The left forearm of a toy robot ends in a closed black fist that a child will pull and twist. The forearm is a shell in two halves that close round the hand.

Along the forearm, from the elbow: a rib's face lies at 30.6 mm, with a 13 mm hole in its middle. The end wall runs from 32.5 to 34 mm. The wall's opening is a rounded square, 15.4 by 14.2 mm. On one of the 14.2 mm sides a notch 6.6 mm wide for the thumb reaches 1.1 mm further out. Between rib and wall there is room for 20 mm across.

The hand may stand out up to 20 mm from the wall. It must survive a 90 N pull and 0.34 N m of twist, and it may not turn. It should read as a fist at arm's length. 100,000 a year.

The shell closes round the wrist, so a flange is all the fastening needed. Mine is 1.5 mm thick, sits between rib and wall, and reaches about 1.2 mm past the opening on the sides away from the thumb. A pull of 90 N loads it only lightly. The rounded-square wrist and the thumb fill the opening with about 0.1 mm of play all round, so the fist cannot turn.

I mould it in black ABS and draw it along the fingers. That suits the shape, which narrows from 15.2 mm at the wrist to its end at 49 mm, 15 mm out from the wall. It also lets a core come out through the wrist. The hollow leaves a wall of 1.8 mm, where a solid fist would sink. Only at the thumb is the wall thicker, about 3 mm, and a slight sink may show there.

Three grooves, 1 mm wide and 0.6 mm deep, divide the fingers from 39 mm on and run over the end. They lie along the draw, so they need no slides, and 1.2 mm of wall remains under them.

The model, in build123d:

```python
"""Fist."""

import math
from bisect import bisect
from itertools import accumulate
from build123d import *

def box(u0, u1, v0, v1, radius=0):
    return [(u, v, radius) if radius else (u, v) for u, v in ((u0, v0), (u1, v0), (u1, v1), (u0, v1))]


WALL = 1.5
DRAFT = 1.0
HAND_FLANGE = (30.7, 32.2)
FIST = [(x, -wide, wide, wide - 0.6, wide - 0.6, 3.1)
        for x, wide in ((HAND_FLANGE[1], 7.6), (37, 7.45), (45.5, 7.15), (47.8, 6.5), (49, 4.6))]
FINGER_GAPS = (-3.4, 0, 3.4)
FINGER_ROOT = 39
THUMB = [(HAND_FLANGE[1], -2.6, 2.6, 3.2, 3.2, 2.4), (42, -2.4, 2.4, 3, 3, 2.4), (44.2, -1.8, 1.8, 2.2, 2.2, 2.2),
         (45, -0.7, 0.7, 0.8, 0.8, 2)]
THUMB_Y = -6.1


def padded(row):
    return (*row, *(2.5, 0, 0, 0)[len(row) - 5:])


def smooth(rows, step=3.0):
    """Rows at even steps, on curves that pass through the given ones without overshooting."""
    rows = [padded(r) for r in rows]
    if len(rows) == 2:
        return rows
    spans = [math.hypot(b[0] - a[0], max(abs(v - u) for u, v in zip(a[1:5], b[1:5]))) for a, b in zip(rows, rows[1:])]
    rates = [[(v - u) / h for u, v in zip(a, b)] for a, b, h in zip(rows, rows[1:], spans)]
    slopes = [rates[0], *([2 * p * q / (p + q) if p * q > 0 else 0 for p, q in zip(a, b)] for a, b in zip(rates, rates[1:])), rates[-1]]
    marks, count, out = [0, *accumulate(spans)], max(round(sum(spans) / step), 4), []
    for i in range(count + 1):
        k = min(bisect(marks, s := marks[-1] * i / count) - 1, len(spans) - 1)
        t, h = (s - marks[k]) / spans[k], spans[k]
        out.append(tuple((1 + 2 * t) * (1 - t) ** 2 * a + t * (1 - t) ** 2 * h * p + t * t * (3 - 2 * t) * b + t * t * (t - 1) * h * q
                         for a, b, p, q in zip(rows[k], rows[k + 1], slopes[k], slopes[k + 1])))
    return out


def section(row, side, lean, sink=0.0, shear=0.0, cap=0.0):
    """Half of a section. It leans in from the parting for draft, and starts sink beyond it."""
    x, y0, y1, high, low, n, arch, dip, tilt = row
    height, middle, half = (high if side > 0 else low) + sink, (y0 + y1) / 2, (y1 - y0) / 2
    lean = min(lean * height / half, 0.5)

    def point(turn):
        h = abs(math.sin(turn)) ** (2 / n) if 0 < turn < math.pi - 1e-9 else 0
        u = (1 - lean * h) * math.copysign(abs(math.cos(turn)) ** (2 / n), math.cos(turn))
        along = x + arch * (1 - u * u) - dip * (0.25 * h + 0.75 * h ** 3) + tilt * u + cap * height * h
        return Vector(along, middle + half * u, side * (height * h - sink) + shear * along)

    fine = [point(math.pi * (1 - math.cos(k * math.pi / 120)) / 2) for k in range(121)]
    run = [0, *accumulate((b - a).length for a, b in zip(fine, fine[1:]))]
    spots = [(bisect(run, s := run[-1] * k / 12) - 1, s) for k in range(1, 12)]
    points = [fine[0], *(fine[i] + (fine[i + 1] - fine[i]) * ((s - run[i]) / (run[i + 1] - run[i])) for i, s in spots), fine[-1]]
    ways = [(b - a).normalized() * (run[-1] / 12) for a, b in (fine[:2], fine[-2:])]
    return Edge.make_spline(points, ways, parameters=list(range(13)), scale=False)


def sewn(faces, at):
    solid = Solid(Shell(faces)).fix()
    return solid.transform_shape(at.reverse_transform)


def whole_body(runs, at):
    """A body that is drawn from its mould along its length."""
    curves = [[Wire([section(row, 1, 0), section(row, -1, 0)]) for row in smooth(run)] for run in runs]
    faces = [face for run in curves for face in Shell.make_loft(run, ruled=len(run) == 2).faces()]
    return sewn([*faces, Face(curves[0][0]), Face(curves[-1][-1])], at)


def steps(rows):
    """Runs with a crease at every row."""
    return [[a, b] for a, b in zip(rows, rows[1:])]


def outline(corners, grow=0.0, height=0.0):
    """A closed wire through corners (u, v) or (u, v, radius), grown all round."""
    points = [Vector(*c[:2], height) for c in corners]
    sense = math.copysign(1, sum(a.cross(b).Z for a, b in zip(points, points[1:] + points[:1])))
    bends = []
    for k, corner in enumerate(corners):
        a, b = (points[k] - points[k - 1]).normalized(), (points[(k + 1) % len(points)] - points[k]).normalized()
        turn = math.atan2(a.cross(b).Z, a.dot(b))
        tip = points[k] + (a + b).cross(Vector(0, 0, sense)) * (grow / (1 + a.dot(b)))
        radius = max(corner[2] + grow * sense * math.copysign(1, turn), 0.1) if len(corner) > 2 else 0
        leg = radius * math.tan(abs(turn) / 2)
        bends.append((tip - a * leg, tip + (b - a).normalized() * radius * (1 / math.cos(turn / 2) - 1), tip + b * leg, radius))
    edges = []
    for before, (start, middle, end, radius) in zip(bends[-1:] + bends, bends):
        edges += [Edge.make_line(before[2], start)] + ([Edge.make_three_point_arc(start, middle, end)] if radius else [])
    return Wire(edges)


def prism(corners, plane, start, end, draft=DRAFT, grow=0.0):
    """An outline on a plane, extruded from start, where it has its size, to end. It narrows by draft on the way (widens, if negative)."""
    taper = abs(end - start) * math.tan(math.radians(draft))
    return Solid.make_loft([plane * outline(corners, grow, start), plane * outline(corners, grow - taper, end)], ruled=True)


def fist_body(wall=0.0):
    """With a wall: the body that lies so far inside, run on through the wrist."""
    rows = [(x - wall * (k - 1) / 3, y0 + wall, y1 - wall, high - wall, low - wall, n) for k, (x, y0, y1, high, low, n) in enumerate(FIST)]
    return whole_body(steps([(HAND_FLANGE[0] - 1, *rows[0][1:]), *rows[1:]] if wall else rows), Plane.XY)


_, y0, y1, high, low, _ = FIST[0]
with BuildPart() as fist:
    add(fist_body())
    add([prism(box(y - 0.5, y + 0.5, -12, 12), Plane.YZ, FINGER_ROOT, 52, -1) - fist_body(0.6) for y in FINGER_GAPS],
        mode=Mode.SUBTRACT)
    add(Pos(0, THUMB_Y, 0) * whole_body(steps(THUMB), Plane.XY))
    add(whole_body([[(at, y0 - 1.3, y1 + 1.3, high + 1.3, low + 1.3, 2.4) for at in HAND_FLANGE]], Plane.XY))
    add(fist_body(WALL + 0.3), mode=Mode.SUBTRACT)

result = fist.part
```
